Between a toy spider's head and its front knee runs this piece, 60,000 a year, in dry rooms. With the datum at the leg's root on the head's seam (x outward, z up, mm), the head offers a socket 7.4 across and over 6 deep at x=−4, a seat 6.7 across and 2 deep at x=13 with a 2.9 x 13 screw from below, its head bearing at z=−4.5, a wall at x=16 and a rib at z=11.2 over x=−4. The knee's 4 mm pin lies level at x=125, z=81; on it swings a lower leg whose cheeks are 20 across and 5.5 in radius, and which stops against a face 7 beyond the pin, leaning back 3.6°, 10 to 16.5 above it, when a foot at x=268, z=−48 is pushed with 20 N from below or from the side.

The sideways push wants to turn the leg in the head, so it needs two footholds. A 7 mm peg under the heel takes 20 x (268 − 13) / 17 = 300 N, and the screw's boss, 17 mm further out, enters its seat by 2 mm. The heel is 11 mm high and lies just under the rib.

The leg leaves the head level, bends at x=19.5 and climbs at 37° to the knee. It is injection moulded in PP as an arch about 22 mm wide and 16 mm high, open underneath so that the core leaves downward. The wall is 2.6 mm. A 2 mm keel stiffens it against bending, but neither the keel nor square cross webs would do much against twist. The foot lies 188 mm off the line of the climbing part, so the sideways push twists it with 20 x 188 = 3,760 N mm. In an open wall some 40 mm round that would be 3 x 3,760 / (40 x 2.6²) = 42 MPa of shear, still about 30 with keel and wrinkles counted, and PP yields at about 18. So ribs about 2 mm thick and 13 mm deep cross at about 45° from flank to flank, all the way from the screw's boss to the knee, where a 2 mm web ties the flanks. Each crossed rib bends with 3,760 / (2 x √2) = 1,330 N mm, or 1,330 / (2 x 13² / 6) = 24 MPa, which PP bears in a short push.

Two ears of 6.9 mm radius hold the pin in 3.92 mm holes, a press fit, and leave the cheeks 0.2 mm a side. Dimples 1.4 mm deep sink the pin's ends. The end face above them is the stop. Ring wrinkles start outside the head's wall.

The part in FreeCAD (millimetres):

```python
"""Front upper leg."""

import math
import FreeCAD as App
import Part
from FreeCAD import Vector

SEAM_Z = 48  # head and abdomen part at this height; their sizes count from it
DRAFT = 0.6  # of bosses, ribs and pockets
LEAD_IN = 0.4  # chamfer of bosses, pins and seats

RUN = 19.5  # level part, from the root to the bend
SLOPE = 37
LENGTH = 133  # from the bend to the knee
STOP_TILT = 38  # of the lower leg's shoulder that bears on the upper leg
FOOT_TIP = (191, -25.5)  # x and z in the lower leg, from the knee pin
LEG_ROOT = [(-2, 0, 0, -2, 8.5, 13.5, 2.4), (3, 0, 0, 0, 11.5, 15.5, 2.4), (8, 0, 0, 0, 14.2, 16.3, 2.4), (12, 0, 0, 0, 16.5, 16.4, 2.4), (16, 0, 0, 0, 18, 16.5, 2.4)]
THIGH = [(10, 0.6, 21, 16, 2.4), (26, 1, 22, 15.5, 2.4), (-36, 1, 22.5, 16, 2.4), (-23, 0.9, 24, 17, 2.5), (-11, 0.6, 26, 19, 2.7), (-2, 0.3, 26.5, 19.5, 2.8)]
SIDE_LEAN = 9  # draft of the legs' flanks
LEG_WALL = 2.6  # the legs are open underneath
RING_PITCH, RING_HEIGHT, RINGS_FROM = 4.6, 0.7, 21.5  # ring wrinkles; they begin where a leg leaves the head
CROSS_PITCH, CROSS, KEEL = 22, 1.8, 2  # crossed ribs against twist, which their draft makes some 2 thick at the leg's rim, and the rib along the middle
LEG_SCREW = 13
LEG_SPIGOT = 2
PEG_X, PEG_D, PEG_BORE, PEG_LENGTH = -4, 7, 2.6, 6  # a peg under its heel stands in a socket of the belly; peg and boss bear a knock at the foot
HEEL_HEIGHT = 11
KNEE_WIDTH, KNEE_HEIGHT = 25.5, 16.5  # of the stop face, above the pin
STOP_R = 7  # pin to stop face
UPPER_RIM = 1
EAR_R, EAR_RISE, EAR_OUT, EAR_IN = 6.9, 4, 14.4, 10.2
CHEEK_R = 5.5
POCKET_Z = 7
EAR_ROOT = 8.3
UPPER_WEB = 9
DIMPLE_D, DIMPLE_DEPTH = 6.6, 1.4
PIN_D = 4
EAR_HOLE = PIN_D - 0.08
LONG_PILOT_D = 2.3
LONG_BOSS_D = 6.5
LEG_PILOT = 12.5
FAR = 400
UNDER_RIM = 0.6  # a hollow's arch starts so far below the rim


def tan(degrees):
    return math.tan(math.radians(degrees))


def toward(degrees):
    return complex(math.cos(math.radians(degrees)), math.sin(math.radians(degrees)))


def polygon(points):
    return Part.makePolygon([*points, points[0]])


def loft(wires):
    return Part.makeLoft(wires, True, False, False, 8)


def post(d, z0, z1, at=(0, 0), draft=DRAFT, lead=0):
    """A round post or hole, d across at z0, that widens toward z1 by its draft. lead chamfers it at z0, or flares it if negative."""
    high, r = abs(z1 - z0), d / 2
    end = [(r - lead, 0), (r + abs(lead) * tan(draft), abs(lead))] if lead else [(r, 0)]
    profile = [(0, 0), *end, (r + high * tan(draft), high), (0, high)]
    way = math.copysign(1, z1 - z0)
    face = Part.Face(polygon([Vector(at[0] + x, at[1], z0 + way * h) for x, h in profile]))
    return face.revolve(Vector(at[0], at[1], 0), Vector(0, 0, 1), 360)


def pilot(mouth, end, at, d):
    """The hole that a screw cuts its thread in; it narrows from its mouth."""
    return post(d, mouth - math.copysign(LEAD_IN / 2, end - mouth), end, at, -DRAFT, -1.25 * LEAD_IN)


def block(wide, long, z0, z1, at=(0, 0), draft=DRAFT):
    """A block or pocket, wide x long at z0, that widens toward z1 by its draft."""
    def outline(z, more):
        x, y = wide / 2 + more, long / 2 + more
        return polygon([Vector(at[0] + i * x, at[1] + j * y, z) for i, j in ((-1, -1), (1, -1), (1, 1), (-1, 1))])

    return loft([outline(z0, 0), outline(z1, abs(z1 - z0) * tan(draft))])


def slot(a, b, r, z0, z1, draft):
    """A block with round ends about a and b, that narrows from z0 to z1 by its draft."""
    way = (b - a).normalize()
    side = Vector(-way.y, way.x, 0)

    def outline(z, r):
        p, q = a + Vector(0, 0, z), b + Vector(0, 0, z)
        return Part.Wire([Part.LineSegment(p - side * r, q - side * r).toShape(),
                          Part.Arc(q - side * r, q + way * r, q + side * r).toShape(),
                          Part.LineSegment(q + side * r, p + side * r).toShape(),
                          Part.Arc(p + side * r, p - way * r, p - side * r).toShape()])

    return loft([outline(z0, r), outline(z1, r - (z1 - z0) * tan(draft))])


def rib(thick, start, end, z0, z1):
    """An upright wall between two places, that thickens toward z1."""
    run = complex(*end) - complex(*start)
    wall = block(abs(run), thick, z0, z1, (abs(run) / 2, 0))
    wall.rotate(Vector(0, 0, 0), Vector(0, 0, 1), math.degrees(math.atan2(run.imag, run.real)))
    wall.translate(Vector(start[0], start[1], 0))
    return wall


def span(rows):
    return sum(math.dist(a[:3], b[:3]) for a, b in zip(rows, rows[1:]))


def row_at(rows, s):
    """The row so far along curves that pass through the given rows and never overshoot them."""
    steps = [math.dist(a[:3], b[:3]) for a, b in zip(rows, rows[1:])]
    ends = [0]
    for step in steps:
        ends.append(ends[-1] + step)
    rates = [[(v - u) / h for u, v in zip(a, b)] for a, b, h in zip(rows, rows[1:], steps)]
    slopes = [rates[0], *([2 * p * q / (p + q) if p * q > 0 else 0 for p, q in zip(a, b)] for a, b in zip(rates, rates[1:])), rates[-1]]
    k = min(sum(e <= s for e in ends), len(steps)) - 1
    t, h = (s - ends[k]) / steps[k], steps[k]
    return [(1 + 2 * t) * (1 - t) ** 2 * a + t * (1 - t) ** 2 * h * p + t * t * (3 - 2 * t) * b + t * t * (t - 1) * h * q
            for a, b, p, q in zip(rows[k], rows[k + 1], slopes[k], slopes[k + 1])]


def blend(rows, count, start=0, end=None):
    """Rows at even steps."""
    end = span(rows) if end is None else end
    return [row_at(rows, start + (end - start) * k / (count - 1)) for k in range(count)]


def oval(angle, fullness):
    """A point of the unit oval."""
    c, s = math.cos(angle), math.sin(angle)
    r = (abs(c) ** fullness + abs(s) ** fullness) ** (-1 / fullness)
    return r * c, r * s


def arch(row, skirt=0, swell=lambda u, v: 0, count=12):
    """A limb's section: an arch on a flat rim. With skirt, its flanks run on so far below the rim."""
    x, y, z, tilt, wide, high, fullness = row

    def point(side, rise):
        spot = complex(x, z) + toward(90 + tilt) * rise
        return Vector(spot.real, y + side, spot.imag)

    spots = [oval(math.pi * k / count, fullness) for k in range(count + 1)]
    points = [point(u * (wide / 2 + swell(u, v) - v * high * tan(SIDE_LEAN)), v * (high + swell(u, v))) for u, v in spots]
    feet = [point(side * (wide / 2 + skirt * tan(1)), -skirt) for side in (-1, 1) if skirt]
    corners = [points[-1], *feet, points[0]]
    curve = Part.BSplineCurve()
    curve.interpolate(Points=points, Parameters=[float(k) for k in range(count + 1)])
    return Part.Wire([curve.toShape(), *(Part.LineSegment(a, b).toShape() for a, b in zip(corners, corners[1:]))])


def limb(rows, start=0, end=None):
    """A limb's smooth skin, or a stretch of it."""
    end = span(rows) if end is None else end
    return loft([arch(row) for row in blend(rows, round((end - start) / 2.5) + 2, start, end)])


def ringed(rows, start, end, high):
    """A limb's skin with ring wrinkles from start to end, no two of them alike."""
    count = round((end - start) / RING_PITCH)
    creases = [(start + (end - start) * (k + 0.16 * math.sin(2.4 * k) * (k < count)) / count, 2.5 * math.sin(1.1 * k) * (k < count)) for k in range(count + 1)]

    def section(s, lean, swell=lambda u, v: 0):
        x, y, z, tilt, *size = row_at(rows, s)
        return arch((x, y, z, tilt + lean, *size), swell=swell)

    rings = [loft([section(*a), section((a[0] + b[0]) / 2, (a[1] + b[1]) / 2, lambda u, v: high * (0.8 + 0.2 * math.sin(3 * u + 2 * k))), section(*b)])
             for k, (a, b) in enumerate(zip(creases, creases[1:]))]

    # the stretches meet at their flat ends; only the two outermost ends stay
    faces = [f for stretch in (limb(rows, 0, start), *rings, limb(rows, end)) for f in stretch.Faces]
    flat = sorted((f for f in faces if isinstance(f.Surface, Part.Plane)), key=lambda f: f.CenterOfMass.x)
    skin = Part.makeCompound([f for f in faces if not isinstance(f.Surface, Part.Plane)] + [flat[0], flat[-1]])
    skin.sewShape()
    solid = Part.Solid(skin.Shells[0])
    if solid.Volume < 0:
        solid.reverse()
    return solid


def channel(rows, wall, start=-FAR, past=0, skirt=1):
    """The room that a wall leaves in a limb, open underneath, from x = start to where the limb gets too thin. past: how far it runs beyond its outer end."""
    rows = blend(rows, round(span(rows) / 3) + 2)
    crown = [complex(r[0], r[2]) + toward(90 + r[3]) * r[5] for r in rows]
    inner = []
    for k, (x, y, z, tilt, wide, high, fullness) in enumerate(rows):
        a, b = max(k - 1, 0), min(k + 1, len(rows) - 1)
        way = (crown[b] - crown[a]) / toward(tilt)
        flare = (abs(rows[b][4] - rows[a][4]) / 2 + abs(rows[b][1] - rows[a][1])) / math.dist(rows[a][:3], rows[b][:3])
        wide, high = wide - 2 * wall * math.hypot(1, flare), high - wall * min(abs(way) / way.real, 1.8)
        foot = complex(x, z) - UNDER_RIM * toward(90 + tilt)
        if x >= start and wide > 2.4 and high > 1.2:
            inner.append([foot.real, y, foot.imag, tilt, wide + 2 * UNDER_RIM * tan(SIDE_LEAN), high + UNDER_RIM, fullness])

    def beyond(row, more):
        count = math.ceil(abs(more) / 3)
        steps = [more * k / count * toward(row[3]) for k in range(1, count + 1)]
        return [[row[0] + step.real, row[1], row[2] + step.imag, *row[3:]] for step in steps]

    return loft([arch(row, skirt, count=8) for row in (*inner, *beyond(inner[-1], past))])


def knee():
    """The knee pin, as x + jz."""
    return RUN + complex(LENGTH, UPPER_RIM) * toward(SLOPE)


def droop():
    """The lower leg's slope when its tip stands on the floor."""
    x, z = FOOT_TIP
    return math.degrees(math.asin((SEAM_Z + knee().imag) / math.hypot(x, z)) + math.atan2(z, x))


def upper_rows():
    stop_tilt = STOP_TILT - droop()
    rows = list(LEG_ROOT)
    for along, share, *size in THIGH:
        spot = RUN + (along if along > 0 else LENGTH + along) * toward(SLOPE)
        rows.append((spot.real, 0, spot.imag, share * SLOPE, *size))
    end = knee() + STOP_R * toward(stop_tilt)
    return [*rows, (end.real, 0, end.imag, stop_tilt, KNEE_WIDTH, KNEE_HEIGHT, THIGH[-1][-1])]


def knee_plane():
    """At the pin: x square to the stop face, y along it."""
    turn = App.Rotation(Vector(0, -1, 0), upper_rows()[-1][3]) * App.Rotation(Vector(1, 0, 0), 90)
    return App.Placement(Vector(knee().real, 0, knee().imag), turn)


def fork_gap(half, z):
    """The room between two ears or cheeks, 2 x half wide at height z."""
    points = [Vector(-FAR, side * (half - rise * tan(DRAFT)), z + rise) for side, rise in ((1, -FAR / 2), (1, 40), (-1, 40), (-1, -FAR / 2))]
    return Part.Face(polygon(points)).extrude(Vector(2 * FAR, 0, 0))


def leg_ribs(rows, first, last):
    """A keel between two values of x, pairs of ribs that cross on it from flank to flank, and a web where they end."""
    rim = [r for r in blend(rows, round(span(rows))) if first <= r[0] <= last]
    count = max(round(len(rim) / CROSS_PITCH), 1)
    places = [rim[(len(rim) - 1) * k // (2 * count)] for k in range(2 * count + 1)]
    section = [(side * (KEEL / 2 + rise * tan(DRAFT)), rise) for side, rise in ((1, -3), (1, 28), (-1, 28), (-1, -3))]
    keel = loft([polygon([Vector(r[0], y, r[2] + rise) for y, rise in section]) for r in places])
    crossed = [rib(CROSS, (a[0], side * a[4] / 2), (b[0], -side * b[4] / 2), a[2] - 4, b[2] + 30) for a, b in zip(places[::2], places[2::2]) for side in (1, -1)]
    x, _, z, *_ = places[-1]
    return [keel, *crossed, block(KEEL, 2 * EAR_OUT, z - 4, z + 30, (x, 0))]


def heel():
    """The inner end of an upper leg, with its peg."""
    body = slot(Vector(PEG_X, 0, 0), Vector(0, 0, 0), (PEG_D + 0.6) / 2, 0, HEEL_HEIGHT, DRAFT)
    return body.fuse(post(PEG_D, -PEG_LENGTH, 0, (PEG_X, 0), lead=2 * LEAD_IN))


def make_upper_leg():
    rows, pin = upper_rows(), knee()

    # room inside the leg, with the pocket for the lower leg's cheeks
    room = channel(rows, LEG_WALL, start=rows[0][0] + LEG_WALL, past=6)
    pocket = block(4 * CHEEK_R, 4 * EAR_OUT, pin.imag + POCKET_Z, pin.imag - 20, (pin.real + CHEEK_R - 0.6, 0))
    gap = fork_gap(EAR_IN, pin.imag)
    room = room.common(gap)
    room = room.cut(leg_ribs(rows, LEG_SCREW + 2, pin.real - UPPER_WEB))  # the keel starts inside the screw's boss, the crossed ribs beside it
    room = room.cut([post(LONG_BOSS_D, -5, 20, (LEG_SCREW, 0)), block(LEG_WALL, 2 * EAR_OUT, -5, 20, (LEG_SCREW, 0))])
    pocket = pocket.common(gap)

    ear = slot(Vector(0, 0, 0), Vector(0, EAR_RISE, 0), EAR_R, EAR_ROOT, EAR_OUT, 2)
    ear = ear.makeFillet(1, [e for e in ear.Edges if e.CenterOfMass.z > EAR_OUT - 0.01])
    ears = [e.transformed(knee_plane().toMatrix()) for e in (ear, ear.mirror(Vector(0, 0, 0), Vector(0, 0, 1)))]

    upper = ringed(rows, RINGS_FROM, span(rows) - 3, RING_HEIGHT * min(0.8 / tan(SLOPE), 1))
    upper = upper.fuse([*ears, heel()])
    upper = upper.cut(room)
    upper = upper.fuse(post(LONG_BOSS_D - 0.1, -LEG_SPIGOT, 1, (LEG_SCREW, 0), lead=LEAD_IN))
    upper = upper.cut([pocket, pilot(-LEG_SPIGOT, LEG_PILOT, (LEG_SCREW, 0), LONG_PILOT_D), post(PEG_BORE, HEEL_HEIGHT - LEG_WALL, -PEG_LENGTH, (PEG_X, 0))])

    # pin hole, with a dimple in each ear
    upper = upper.cut(Part.makeCylinder(EAR_HOLE / 2, 2 * EAR_OUT, Vector(pin.real, -EAR_OUT, pin.imag), Vector(0, 1, 0)))
    for side in (1, -1):
        upper = upper.cut(Part.makeCylinder(DIMPLE_D / 2, DIMPLE_DEPTH, Vector(pin.real, side * EAR_OUT, pin.imag), Vector(0, -side, 0)))
    return upper


result = make_upper_leg()
Part.show(result)
```
